This frame holds a thin electrode down on its tray and covers the tray around it. Datum: middle of the electrode's upper face, z up.

- Electrode: 178×192 mm. Tray deck: 250×277 mm, at z −0.1. Users lift the tray by hooking fingers under the frame's long edges, at up to 10 N.
- Nylon M4 countersunk screws, head 7.5 mm, enter the tray at x ±95, y 0 and ±70.5, and at y ±100, x 0 and ±70.5.
- Wet stacks up to 140×160 mm lie on the electrode. A film mask, 165×185 mm and up to 0.4 mm thick, must also lie flat on it, with its ends held.
- An upper plate spans the whole frame and comes down to z 3.2 on the thinnest stack, or z 2.5 without one. Four screw heads under it, 7 mm across, must pass through to the deck at (±119, ±119).

It is wetted with buffer and 20% methanol. Make 1,500 a year, preferably without a costly tool.

With the upper plate at 3.2 mm, a 2.4 mm sheet leaves 0.8 mm free, and still 0.1 mm without a stack. PVC insulates, resists the buffer and comes as flat sheet, so a router can cut the frame without a mould.

The outline is 256×277 mm, which gives a 3 mm finger lip along each long side of the tray. The window is 166×176 mm: the mask drops in between the sides with 0.5 mm to spare, and each end tucks 4.5 mm under the frame. A rebate of 168×188 mm, 0.5 mm deep, makes room for those ends underneath. All inside corners are round, to suit the cutter.

Four notches, 12 mm wide and open to the sides, let the screw heads through with 2.5 mm around them. The countersinks are 8.6 mm across, so the nylon heads sit about 0.1 mm below the surface.

The model, in build123d:

```python
"""Anode frame."""

from build123d import *

TRAY_CORNER_R = 8
FRAME_SIZE, FRAME_T, WINDOW = (256, 277), 2.4, (166, 176)  # 3/32 inch sheet, 0.8 thinner than the thinnest stack
MASK_ROOM, MASK_GAP = (168, 188), 0.5
FRAME_SCREWS = [(s * 95, k * 70.5) for s in (-1, 1) for k in (-1, 0, 1)] + [(k * 70.5, s * 100) for s in (-1, 1) for k in (-1, 0, 1)]
NOTCH_PITCH = (238, 238)
M4_CLEAR = 4.5
SINK_D = 8.6


def frame_outline():
    with BuildSketch() as outline:
        RectangleRounded(*FRAME_SIZE, TRAY_CORNER_R)
        # The notches clear the screw heads under the upper plate
        with GridLocations(NOTCH_PITCH[0] + 20, NOTCH_PITCH[1], 2, 2):
            SlotCenterToCenter(20, 12, mode=Mode.SUBTRACT)
        RectangleRounded(*WINDOW, 5, mode=Mode.SUBTRACT)
    return outline.sketch


def mask_room():
    with BuildSketch() as outline:
        RectangleRounded(*MASK_ROOM, 3.5)
    return outline.sketch


with BuildPart() as frame:
    extrude(frame_outline(), FRAME_T)
    extrude(mask_room(), MASK_GAP, mode=Mode.SUBTRACT)
    with Locations(Plane.XY.offset(FRAME_T)), Locations(FRAME_SCREWS):
        CounterSinkHole(M4_CLEAR / 2, SINK_D / 2, counter_sink_angle=90)

result = frame.part
```
